A small robot car built from a perforated metal kit has a lower and an upper deck, 30 mm apart. One part should serve as both. Datum: deck centre, x along the car.

- Kit grid: 4 mm holes at 10 mm pitch over the usable area.
- Bumpers bolt on at x = ±90, y = ±10, ±30 and ±50.
- Spacers join the decks at (±80, ±50) and (±10, ±70).
- Motor brackets bolt on at (±50, ±40) and (±70, ±40).
- A cable grommet for a 12 mm hole sits at (20, 0).
- Tyres, 71 mm across and 26.4 mm wide, turn about axles at x = ±55, with mid-planes at y = ±74.5. The axles lie 16 mm above the lower deck and 14 mm below the upper.
- At most 170 g. Indoor use by children; no sharp edges.
- 2,000 a year.

The tyres' inner faces are 122.6 mm apart, so the body is 110 mm wide, eleven rows of holes, with about 6 mm free on each side. The spacers at y = ±70 lie outside that. A tab 35 mm long and 20 mm deep reaches them between the wheels, and clears the tyres by nearly 5 mm at the upper deck's height. Nineteen columns make the length 190 mm and put the last row at x = ±90 for the bumpers.

The grommet's hole replaces one grid hole and leaves 2 mm of metal to its neighbours.

In 1 mm DC01 the deck weighs 19,420 mm² x 1 mm x 7.85 g/cm³ = 152 g; 1.2 mm would exceed the limit. A turret press punches the holes and nibbles the outline. A full die would have to shear about 3.5 m of edge at one stroke, too much tool for 2,000 pieces. Corners have 1.5 mm radii, cut edges are broken by 0.2 mm, and the part is painted.

The model, in CadQuery:

```python
"""Deck."""

import cadquery as cq

pitch = 10
sheet = 1
hole_d = 4
corner_r = 1.5
edge_break = 0.2  # what the brushes take off the cut edges; the deck is too large to tumble
deck_columns, deck_rows = 19, 11
deck_l, deck_w = deck_columns * pitch, deck_rows * pitch
tab_l, tab_columns, tab_rows = 35, 3, 2
body_w = deck_w + 2 * tab_rows * pitch
cable_x, cable_hole_d = 20, 12  # for the cable grommet

blank = (
    cq.Workplane("XY")
    .rect(deck_l, deck_w)
    .extrude(sheet)
    .union(cq.Workplane("XY").rect(tab_l, body_w).extrude(sheet))
    .edges("|Z")
    .fillet(corner_r)
)

blank = (
    blank.faces(">Z")
    .workplane(origin=(0, 0, sheet))
    .rarray(pitch, pitch, deck_columns, deck_rows)
    .hole(hole_d)
)
for side in (-1, 1):
    blank = (
        blank.faces(">Z")
        .workplane(origin=(0, side * (deck_w + tab_rows * pitch) / 2, sheet))
        .rarray(pitch, pitch, tab_columns, tab_rows)
        .hole(hole_d)
    )
blank = blank.faces(">Z").workplane(origin=(cable_x, 0, sheet)).hole(cable_hole_d)

result = blank.faces("|Z").edges().chamfer(edge_break)
```
